Our sewn glove has four open-ended finger sleeves, and people need something to pinch when they pull each one on. Please design that piece; one design serves all four fingers, so 12,000 a year.

Take the middle of the sleeve's opening as datum. The sleeve end is a rounded oval, 18 mm wide and 18.5 mm high. On the palm side there is a panel at least 15 mm wide between its two long seams, with a plain edge at the opening. Your piece is fixed to the outside of that panel and must stay off both seams. Beyond the opening there is free space.

The worst pull is 25 N, straight along the finger. It rubs on skin, gets sweaty and is washed weekly with the glove.

A pinch needs an area about as big as a fingertip, so the tab stands 11 mm past the opening and is 14 mm wide. That width leaves at least 0.5 mm to the seam on each side.

Leather suits the job: it stretches far less than knit under a pull, and its cut edge needs no hem. It must be a washable glove leather with a dye that is fast to sweat, because ordinary leather loses its oils in the weekly wash, stiffens and shrinks. At 0.6 mm thick the section is 14 × 0.6 = 8.4 mm², so 25 N gives 3 MPa. The seam is the likelier weak point and should be pull-tested.

Another 6 mm runs back over the panel for sewing. The free end has 6.5 mm corners, almost a half circle, so no corner catches or curls.

The blank is cut flat, then shaped warm to the curve of the sleeve's underside. It therefore lies against the panel without puckering when it is sewn.

CAD program (FreeCAD, mm):

```python
"""Pull tab."""

import math
import FreeCAD as App
import Part
from FreeCAD import Vector

KNIT = 0.6  # thickness of the glove's knit, and of this tab's leather
TIP_SIZE = (18, 18.5)
FINGER_FULL = 3
PALM = (222, 318)
TAB_LENGTH, TAB_WIDTH, TAB_ROUND = 11, 14, 6.5
TAB_LAP = 6  # sewn onto the outside of the palm panel


def rim(angle, inset=0):
    """A point of the section, so many degrees round from +x and so far under its face."""
    cos, sin = math.cos(math.radians(angle)), math.sin(math.radians(angle))
    width, height = TIP_SIZE
    n = FINGER_FULL
    r = (abs(cos) ** n + abs(sin) ** n) ** (-1 / n)
    normal = Vector(math.copysign(abs(cos) ** (n - 1), cos) / width, 0, math.copysign(abs(sin) ** (n - 1), sin) / height)
    normal.normalize()
    return Vector(r * cos * width / 2, TAB_LAP, r * sin * height / 2) - normal * inset


def rib(seams, inset=0, thick=KNIT, count=9):
    """The cut through a panel between two seams, as evenly spaced points of its two faces."""
    fine = [seams[0] + (seams[1] - seams[0]) * k / 200 for k in range(201)]
    run = [0]
    for a, b in zip(fine, fine[1:]):
        run.append(run[-1] + (rim(b) - rim(a)).Length)
    angles = [seams[0]]
    for k in range(1, count - 1):
        far = run[-1] * k / (count - 1)
        i = max(j for j in range(200) if run[j] <= far)
        angles.append(fine[i] + (fine[i + 1] - fine[i]) * (far - run[i]) / (run[i + 1] - run[i]))
    angles.append(seams[1])
    return [rim(a, inset) for a in angles], [rim(a, inset + thick) for a in angles]


def curve(points):
    spline = Part.BSplineCurve()
    spline.interpolate(Points=points, Parameters=[float(k) for k in range(len(points))])
    return spline.toShape()


outer, inner = rib(PALM, -KNIT)
profile = Part.Face(Part.Wire([
    curve(outer),
    Part.makeLine(outer[-1], inner[-1]),
    curve(inner[::-1]),
    Part.makeLine(inner[0], outer[0]),
]))
panel = profile.extrude(Vector(0, -(TAB_LAP + TAB_LENGTH + 1), 0))

outline = Part.makeBox(TAB_WIDTH, 2 * TAB_LENGTH, TIP_SIZE[1], Vector(-TAB_WIDTH / 2, -TAB_LENGTH, -TIP_SIZE[1]))
corners = [e for e in outline.Edges if e.BoundBox.ZLength > TIP_SIZE[1] / 2]
outline = outline.makeFillet(TAB_ROUND, corners)

result = panel.common(outline)
Part.show(result)
```
